Clamp a power cable in a round-bottomed channel 18.5 mm wide. The conductor is anything from 9.5 to 17.3 mm across, copper or aluminium.

Taking the channel's bed as zero, the screw runs in a 5/8-18 UNF thread from 21.5 to 37.5 mm high, in an aluminium cap. It should have the whole thread engaged on every cable size, and also when run right down for shipping. The channel's lips above the cap are 19 mm apart and end 44 mm up. At one end of the cap a finger rib stands 4 mm above its top, 9 mm from the screw's axis. With the largest cable, everything must stay below 80 mm, where the meter's base is.

Electricians tighten it with a half-inch (12.7 mm) hex socket to 37 N m. It lives in a damp outdoor box, and we use 600,000 a year.

The thread's length follows from the shipping position. Run home, the tip stops 3.5 mm above the bed, where its edge meets the channel's round bottom. A thread 34 mm long then ends at 37.5 mm, level with the top of the cap, so all 16 mm stay engaged.

On the largest cable the head's top is at 17.3 + 34 + 8 = 59.3 mm, well under the meter. On the smallest, the hexagon starts 43.5 mm up before the strands flatten, and as shipped it starts at 37.5 mm, 6.5 mm below the lips' top. So the socket has to turn between the lips and beside the cap's rib. One for a 3/8 in drive, about 17.5 mm across, clears the lips by 0.75 mm a side and the rib by 0.25 mm. A thicker one, up to the lips' 19 mm, stops on the rib and still grips the upper 4 mm of the hexagon.

The hexagon is 12.7 mm across flats and 8 mm high. Its 14.7 mm corners stay inside the 15.9 mm thread, so the blank has no wide head to form. I cold head it in C10C steel, roll the thread and zinc plate it. Twisting at 37 N m gives about 70 MPa on a 14 mm core. The tip has a 1 mm chamfer to start the thread and spare the strands.

The model, in FreeCAD:

```python
"""Binding screw, head up. Its tip is at z = 0, which lies 3.5 mm above the channel's bed when the screw is run home."""

import math

import FreeCAD as App
import Part
from FreeCAD import Vector

BINDER_D = 25.4 * 5 / 8
BINDER_L, BINDER_CHAMFER, BINDER_AF, BINDER_HEAD = 34, 1, 12.7, 8  # for a 1/2 in socket

screw = Part.makeCylinder(BINDER_D / 2, BINDER_L)
bottom_edges = [e for e in screw.Edges if abs(e.CenterOfMass.z) < 0.001]
screw = screw.makeChamfer(BINDER_CHAMFER, bottom_edges)

corner_r = BINDER_AF / 2 / math.cos(math.radians(30))
corners = [
    Vector(
        corner_r * math.cos(math.radians(60 * i)),
        corner_r * math.sin(math.radians(60 * i)),
        BINDER_L,
    )
    for i in range(6)
]
hexagon = Part.Face(Part.makePolygon(corners + corners[:1]))
head = hexagon.extrude(Vector(0, 0, BINDER_HEAD))

result = screw.fuse(head).removeSplitter()
Part.show(result)
```
